- Carries a walking robot's right lower leg, from knee drive to ankle joint, and holds two ankle drives.
- Datum: centre of the knee axis; x to the robot's left, −y forward, z up.
- Knee output face at x = 36, facing +x: 20 mm pilot, six M4 on a 40 mm circle, the first on the y axis, two 6 mm dowels on a 35 mm circle, one on each side at 30° above the y axis, 6 mm proud.
- Ankle drives, 52 mm across: outputs at (21, 4, −110) facing +x and (−21, −12, −166) facing −x. Each has a 39 mm pilot and four M3 on a 46.5 mm circle, at 45° to y and z, on a mounting face 5 mm behind its output.
- Ankle pivot along x at z = −305: bushes 10 mm outside, in ears from x = ±14 to ±21.
- Covers: M3 threads at (0, 12, −198) and, from the +x side, at y = 14, z = −32 and −44; M3 passages along y at z = −70 and −235.
- Loads: 200 N m about x at the knee, 54 N m about y, 380 N weight.
- 100 a year.

One block of 7075-T6, milled, keeps the knee face, both drive seats and the ankle bores true to each other.

The knee end is a 10 mm plate beside the drive, with a neck 44 mm wide. Less a tapped hole, it sees about 70 MPa at 200 N m. Sideways, 54 N m plus 380 N × 41 mm makes 70 N m, or about 100 MPa. Both are far below the alloy's yield of roughly 500 MPa.

Each ankle drive slides into a 53 mm pocket and is screwed through a 4 mm wall that its output looks through. The pockets open to opposite sides, as the outputs demand. At least 3 mm of metal surrounds them, and 5 mm stands between them.

Below the drives the frame narrows to a post 18 mm thick and 24 mm deep, with two slots, then forks into the ears. Hollow corners have radii of 5.5 and 6.5 mm for the cutter.

CAD program (CadQuery, mm):

```python
"""Right shin frame."""

import math
import cadquery as cq

SHIN = 305
LEAD = 0.5  # lead-in chamfer
PIN_PLAY = 0.05
PITCH = {3: 0.5}
CLEARANCE = {3: 3.4, 4: 4.5}
COUNTERBORE = {4: 8}
SUNK_HEAD = 2.24  # ISO 10642, times the thread's diameter
LARGE = dict(flange=54, boss=20, out_circle=40, out_bolt=4, dowel=6, dowel_proud=6, carrier_circle=35)
SMALL = dict(case=52, pilot=39, proud=5, circle=46.5, bolt=3)
OUT_DOWELS = (30, 150)
ANKLE_CROSS = dict(x=13, bearing=10, ear=7, radius=12)
EAR_GAP = 1
BUSH_CHAMFER = 1
KNEE_FACE, KNEE_PLATE, KNEE_GRIP = -36, 10, 7
ANKLE_DRIVES = {"Long": (-1, 4, -110), "Short": (1, -12, -166)}  # by its rod: side of the output, y, z
SHIN_BLOCK, SHIN_WALL, SHIN_NECK, SHIN_POST = 20, 3, 22, 9
SHIN_TIES, SHIN_FIXING, KNEE_FIXINGS = [(-70, SHIN_NECK), (-235, ANKLE_CROSS["radius"])], -198, [(14, -32), (14, -44)]


def facing(x, y, z, way):
    """A workplane across the x axis that looks to the side of way."""
    return cq.Workplane(cq.Plane(origin=(x, y, z), xDir=(0, way, 0), normal=(way, 0, 0)))


def polar(radius, angle):
    return radius * math.cos(math.radians(angle)), radius * math.sin(math.radians(angle))


def mirrored(points):
    """A whole outline from its right half."""
    return [*points, *[(-x, y) for x, y in reversed(points) if x]]


def cut_turned(body, steps):
    """Cut a turned section, given by diameter and z, at each point on the stack."""
    tool = (
        cq.Workplane("XZ")
        .polyline([(d / 2, z) for d, z in steps])
        .close()
        .revolve(360, (0, 0, 0), (0, 1, 0))
        .val()
    )
    return body.cutEach(lambda place: tool.moved(place), True)


def drill_point(d):
    return d / 2 / math.tan(math.radians(70))


def bored(body, d, depth, lead=LEAD):
    """A fitting bore with its lead-in."""
    return body.cskHole(d, d + 2 * lead, 90, depth)


def dowel_holes(body, d, depth):
    """A blind reamed hole, drilled deeper for the reamer."""
    core, deep = round(d - 0.2, 1), depth + 1
    return cut_turned(body, [(0, 0), (d + 0.6, 0), (d, -0.3), (d, -depth), (core, -depth), (core, -deep), (0, -deep - drill_point(core))])


def tapped(body, d, depth):
    """A blind thread, drilled three pitches deeper."""
    core, deep = d - PITCH[d], depth + 3 * PITCH[d]
    return cut_turned(body, [(0, 0), (d, 0), (d, -depth), (core, -depth), (core, -deep), (0, -deep - drill_point(core))])


def output_seat(body, s):
    """Pilot bore, dowel holes and bolt circle of a link on a drive's output."""
    seat = facing(KNEE_FACE, 0, 0, 1)
    body = bored(body.copyWorkplane(seat).pushPoints([(0, 0)]), s["boss"], KNEE_PLATE)
    dowels = [polar(s["carrier_circle"] / 2, a) for a in OUT_DOWELS]
    body = dowel_holes(body.copyWorkplane(seat).pushPoints(dowels), s["dowel"] + PIN_PLAY, s["dowel_proud"] + 0.5)
    bolt = s["out_bolt"]
    return (
        body.copyWorkplane(facing(KNEE_FACE - KNEE_PLATE, 0, 0, -1))
        .polarArray(s["out_circle"] / 2, 0, 360, 6)
        .cboreHole(CLEARANCE[bolt], COUNTERBORE[bolt], KNEE_PLATE - KNEE_GRIP, KNEE_PLATE)
    )


def front_seat(body, s, way, y, z):
    """Pocket, pilot bore and countersunk bolt circle of a wall that a drive's output looks through."""
    wall = s["proud"] - 1
    body = (
        body.copyWorkplane(facing(-way * SHIN_BLOCK, y, z, -way))
        .pushPoints([(0, 0)])
        .hole(s["case"] + 1, 2 * SHIN_BLOCK - wall)
    )
    body = bored(body.copyWorkplane(facing(way * (SHIN_BLOCK - wall), y, z, -way)).pushPoints([(0, 0)]), s["pilot"], wall)
    return (
        body.copyWorkplane(facing(way * SHIN_BLOCK, y, z, way))
        .polarArray(s["circle"] / 2, 45, 360, 4)
        .cskHole(CLEARANCE[s["bolt"]], SUNK_HEAD * s["bolt"], 90, wall)
    )


def make_left_shin_frame():
    radius, tube, ankle = ANKLE_CROSS["radius"], SMALL["case"] / 2 + 0.5 + SHIN_WALL, -SHIN
    inner = ANKLE_CROSS["x"] + EAR_GAP
    outer, knee_back = inner + ANKLE_CROSS["ear"], KNEE_FACE - KNEE_PLATE
    width = outer - knee_back
    (ya, za), (yb, zb) = ANKLE_DRIVES["Long"][1:], ANKLE_DRIVES["Short"][1:]

    def hollow(edge):
        """Whether an edge lies where the neck or the post runs into a round."""
        p = edge.Center()
        return abs(abs(p.y) - SHIN_NECK) < 0.01 or (abs(abs(p.y) - radius) < 0.01 and p.z > -200)

    profile = (
        cq.Workplane("YZ", origin=(knee_back, 0, 0))
        .circle(LARGE["flange"] / 2)
        .extrude(width)
        .moveTo(0, -55)
        .rect(2 * SHIN_NECK, 110)
        .extrude(width)
        .moveTo((ya + yb) / 2, (za + zb) / 2)
        .slot2D(math.hypot(yb - ya, zb - za) + 2 * tube, 2 * tube, math.degrees(math.atan2(zb - za, yb - ya)))
        .extrude(width)
        .moveTo(0, (ankle - 110) / 2)
        .rect(2 * radius, -110 - ankle)
        .extrude(width)
        .moveTo(0, ankle)
        .circle(radius)
        .extrude(width)
        .edges("|X")
        .filter(hollow)
        .fillet(6.5)
    )
    profile = (
        profile.copyWorkplane(cq.Workplane("YZ", origin=(knee_back, 0, 0)))
        .moveTo(0, ankle + 54)
        .slot2D(19, 11, 90)
        .cutBlind(width)
        .moveTo(0, ankle + 89)
        .slot2D(25, 11, 90)
        .cutBlind(width)
    )

    fork = [(SHIN_POST, ankle + 42), (outer, ankle + 28), (outer, ankle - 20), (inner, ankle - 20), (inner, ankle + 22)]
    outline = [
        (knee_back, 30), (KNEE_FACE, 30), (KNEE_FACE, -50), (-18, -62), (SHIN_POST, -62), (SHIN_POST, -120),
        (SHIN_BLOCK, -134), (SHIN_BLOCK, -198), (SHIN_POST, -212), *mirrored(fork),
        (-SHIN_POST, -156), (-SHIN_BLOCK, -142), (-SHIN_BLOCK, -76), (knee_back, -60),
    ]
    # the radius that a cutter leaves in each hollow corner
    corners = [
        (KNEE_FACE, -50), (-18, -62), (SHIN_POST, -120), (SHIN_POST, -212), (SHIN_POST, ankle + 42), (inner, ankle + 22),
        (-inner, ankle + 22), (-SHIN_POST, ankle + 42), (-SHIN_POST, -156), (-SHIN_BLOCK, -76),
    ]
    elevation = (
        cq.Workplane("XZ")
        .polyline(outline)
        .close()
        .extrude(SMALL["case"], both=True)
        .edges("|Y")
        .filter(lambda e: (round(e.Center().x), round(e.Center().z)) in corners)
        .fillet(5.5)
    )
    body = profile.intersect(elevation)

    body = output_seat(body, LARGE)
    for way, y, z in ANKLE_DRIVES.values():
        body = front_seat(body, SMALL, way, y, z)
    for way in (1, -1):
        ear = facing(way * outer, 0, ankle, way)
        body = bored(body.copyWorkplane(ear).pushPoints([(0, 0)]), ANKLE_CROSS["bearing"], ANKLE_CROSS["ear"], BUSH_CHAMFER)
    for z, back in SHIN_TIES:
        tie = cq.Workplane("ZX", origin=(0, back, z))
        body = body.copyWorkplane(tie).pushPoints([(0, 0)]).hole(CLEARANCE[3], 2 * SHIN_NECK)
    fixing = cq.Workplane("ZX", origin=(0, radius, SHIN_FIXING))
    body = tapped(body.copyWorkplane(fixing).pushPoints([(0, 0)]), 3, 7)
    return body.copyWorkplane(facing(KNEE_FACE, 0, 0, 1)).pushPoints(KNEE_FIXINGS).hole(3, KNEE_PLATE)


result = make_left_shin_frame().mirror("YZ")
```
